The brass contact for a 6 mm plug pin is slit into four fingers, which need lasting pressure on the pin through years of plugging, in warm and sometimes damp air. Whatever provides it sits in a groove round the fingers, 8.2 mm in diameter and 5.3 mm wide, whose edges stand at 8.5 mm and whose near edge is 4 mm from the contact's tip; it is put on over that tip, must open a little each time a pin enters, and has free space out to a radius of 7 mm. One board has 28 such contacts, which makes 56,000 a year.

Brass fingers relax when warm, so the pressure should come from a better spring round them. An open band of stainless 301 strip does this: it doesn't rust, and it keeps its tension at temperatures where brass gives way.

The band is 5 mm wide, which leaves 0.3 mm play in the groove, and 0.5 mm thick. Seated, it has an inner diameter of 8.2 mm. It is curled tighter than that, so it always presses inward.

It wraps 320° and ends in straight legs of 0.7 mm. The remaining gap of about 1.5 mm lets it spread over the 8.5 mm tip and snap into the groove, and lets it breathe when a pin pushes the fingers apart. Because it reaches nearly all round, it presses on all four fingers.

The blank is a plain rectangle, sheared from strip and curled, with almost no waste; that suits 56,000 a year.

CAD program (build123d, mm):

```python
"""Sleeve spring 6."""

from build123d import *

SLEEVE_WALL = 1.25
BAND_W = 5
BAND_ARC = 320
BAND_LEG = 0.7
BAND_GROOVE = (5.3, 0.15)
BAND_T = {5: 0.5, 6: 0.5, 7: 0.6, 8: 0.6, 10: 0.6}  # its strip for each size of pin


def band_seat(pin):
    """Radius of the groove in which a sleeve's spring lies."""
    return pin / 2 + SLEEVE_WALL - BAND_GROOVE[1]


pin = 6

with BuildPart() as part:
    with BuildSketch(Plane.XZ):
        with Locations((band_seat(pin), 0)):
            Rectangle(BAND_T[pin], BAND_W, align=Align.MIN)
    revolve(axis=Axis.Z, revolution_arc=BAND_ARC)
    for end in part.faces().sort_by(SortBy.AREA)[:2]:
        extrude(end, BAND_LEG)

result = part.part
```
